Ahead of a robot's hinged lid, a fixed cover closes the top and carries a small dome camera. The datum is the camera's M16 stud where it enters a 3 mm steel beam. Two slots in the beam, 4.5 mm wide and 6 mm long across the robot, lie 90 mm left and right and 2 mm ahead. The cover's top is flush with the lid, 23 mm up. Its edge follows the body below, whose rim lies 2 mm up: 58 mm ahead of the stud, with 55 mm corners, and about 224 mm to each side at the lid. The lid begins 38.6 mm behind the stud. When it opens, two hinge arms swing in at 130 mm left and right, each needing 16 mm of width up to 8 mm above the beam. The camera weighs 45 g. Quantity: 800 a year.

The camera's stud can hold the cover too, so no screw shows. It passes a sleeve, 20 mm tall, that stands on the beam; tightening the camera presses the sleeve down and not the thin roof. The sleeve's bore is 16.3 mm at the beam, which centres the cover, and widens to 16.9 mm at the top, where the stud is put in.

One stud would let the cover turn. Two pegs, up to 4.3 mm wide where they stand in the slots, keep it square. They have 0.2 mm of play along the robot, but 1.7 mm across it, which takes up the scatter in the moulding's shrinkage over 180 mm.

ABS, injection moulded with 3 mm walls, gives shell, sleeve and pegs in one piece. Solid pegs would be 4.8 mm thick where they meet the 3 mm roof, and would leave sink marks on the visible top. So each peg is a cross of two ribs with the same outside width, 1.8 mm thick at the roof and 1.3 mm at the tip. One rib lies along the robot, and keeps the peg's full width between the slot's long sides. A bevel 14 mm wide runs round the outer edge. Two notches in the hidden rear wall, 16 mm wide at the top, let the hinge arms in.

The part in FreeCAD (millimetres):

```python
"""Brow, the fixed cover ahead of the lid.

The robot's nose points to -x, its left side to -y, and z runs up; the camera's stud enters the beam at (-506, 0, 757).
"""

import math
import FreeCAD as App
import Part
from FreeCAD import Vector

SIDES = (-1, 1)  # left, right
WALL = 3  # of the mouldings
SEAM = 0.6
BOW_X, BOW_R = -235, 3000  # the flanks are arcs in plan, widest at this x
CORNER_R = 55
RIM_Z, RIM_FRONT, RIM_REAR, RIM_HALF = 762, -564, 47, 233
TOP_Z, TOP_INSET, TOP_LAND = 780, 14, 5  # the bevel round the lid
BROW_X = -468  # seam between brow and lid
RIM_T = 3
DOME_X = -506
STUD_D = 16
BROW_PEGS = [(-508, s * 90) for s in SIDES]
PEG_RIB = (1.8, 1.3)  # thickness at the roof and at the tip
BROW_NOTCH = (8, 765)
BEAM_TOP = 757
HINGE_Y = 130

ORIGIN = Vector(0, 0, 0)
Z_AXIS = Vector(0, 0, 1)


def outline(points):
    """A face from corner points."""
    return Part.Face(Part.makePolygon([*points, points[0]]))


def prism(x, points, depth):
    """Corners (y, z) in the plane at x, extruded toward +x."""
    return outline([Vector(x, y, z) for y, z in points]).extrude(Vector(depth, 0, 0))


def both_sides(points):
    """The half outline (u, v) and its mirror image in v."""
    return [*points, *((u, -v) for u, v in reversed(points))]


def arc(start, end, radius):
    """The short counterclockwise arc from start to end, seen from above."""
    chord = end - start
    half = chord.Length / 2
    sagitta = radius - math.sqrt(radius ** 2 - half ** 2)
    outward = Vector(chord.y, -chord.x, 0).normalize()
    middle = (start + end) * 0.5 + outward * sagitta
    return Part.Arc(start, middle, end).toShape()


def ring(front, rear, half, inset, z):
    """The body's outline in plan: straight ends, bowed flanks, round corners."""
    front, rear, half, r, bow = front + inset, rear - inset, half - inset, CORNER_R - inset, BOW_R - inset
    ends = []
    for x, cx in ((front, front + r), (rear, rear - r)):
        cy = half - bow + math.sqrt((bow - r) ** 2 - (cx - BOW_X) ** 2)
        out = bow / (bow - r)
        ends.append((Vector(x, cy, z), Vector(BOW_X + (cx - BOW_X) * out, half - bow + (cy - half + bow) * out, z)))
    (a, b), (d, c) = ends
    a2, b2, c2, d2 = (Vector(p.x, -p.y, z) for p in (a, b, c, d))
    return Part.Wire([
        Part.LineSegment(a, a2).toShape(),
        arc(a2, b2, r),
        arc(b2, c2, bow),
        arc(c2, d2, r),
        Part.LineSegment(d2, d).toShape(),
        arc(d, c, r),
        arc(c, b, bow),
        arc(b, a, r),
    ])


def turned(profile):
    """A body of revolution about z from corners (r, z)."""
    return outline([Vector(r, 0, z) for r, z in profile]).revolve(ORIGIN, Z_AXIS, 360)


def crown(inset):
    """Lid and brow as one body: an upright land, a bevel and the flat top."""
    bevel = math.atan2(TOP_INSET, TOP_Z - RIM_Z - TOP_LAND)
    rings = [
        (RIM_Z - 12, inset - 0.25),
        (RIM_Z + TOP_LAND - inset * math.tan(bevel / 2), inset),
        (TOP_Z - inset, TOP_INSET + inset * math.tan((math.radians(90) - bevel) / 2)),
    ]
    return Part.makeLoft([ring(RIM_FRONT, RIM_REAR, RIM_HALF, step, z) for z, step in rings], True, True)


def brow_skin(inset):
    """The crown ahead of the slightly leaning seam."""
    seam_x = BROW_X - SEAM - inset
    low, high = RIM_Z - 22, TOP_Z + 10
    ahead = outline([
        Vector(RIM_FRONT - 40, -300, low),
        Vector(seam_x - 0.02 * (low - RIM_Z), -300, low),
        Vector(seam_x - 0.02 * (high - RIM_Z), -300, high),
        Vector(RIM_FRONT - 40, -300, high),
    ]).extrude(Vector(0, 600, 0))
    return crown(inset).common(ahead)


def brow_notches():
    half, top = BROW_NOTCH
    return [prism(BROW_X - 2 * WALL, [(s * HINGE_Y + y, z) for z, y in both_sides([(RIM_Z - RIM_T, half + 1), (top, half)])], 2 * WALL) for s in SIDES]


def peg():
    """A cross of two ribs within a round outline; a solid peg would leave a sink mark on the roof."""
    root, tip = PEG_RIB
    rib = prism(-WALL, [(y, z) for z, y in both_sides([(BEAM_TOP - 6, tip / 2), (TOP_Z - WALL, root / 2)])], 2 * WALL)
    cross = rib.fuse(rib.rotated(ORIGIN, Z_AXIS, 90)).removeSplitter()
    core = turned([(0, BEAM_TOP - 6), (1.3, BEAM_TOP - 6), (2.1, BEAM_TOP - 4), (2.4, TOP_Z - WALL), (0, TOP_Z - WALL)])
    return cross.common(core.rotated(ORIGIN, Z_AXIS, 45))  # the seam of the round falls between the ribs


brow = brow_skin(0).cut(brow_skin(WALL))
brow = brow.common(Part.makeBox(300, 600, 50, Vector(RIM_FRONT - 40, -300, RIM_Z - RIM_T)))
for notch in brow_notches():
    brow = brow.cut(notch)

# the dome's stud draws this sleeve onto the beam
foot = Vector(DOME_X, 0, BEAM_TOP)
sleeve = Part.makeCone(STUD_D / 2 + 2.2, STUD_D / 2 + 2.5, TOP_Z - WALL - BEAM_TOP, foot)
bore = Part.makeCone(STUD_D / 2 + 0.15, STUD_D / 2 + 0.45, TOP_Z - BEAM_TOP, foot)

pegs = [peg().translated(Vector(x, y, 0)) for x, y in BROW_PEGS]  # they stand in the hinge beam
brow = brow.multiFuse([*pegs, sleeve]).removeSplitter()
result = brow.cut(bore).removeSplitter()
Part.show(result)
```
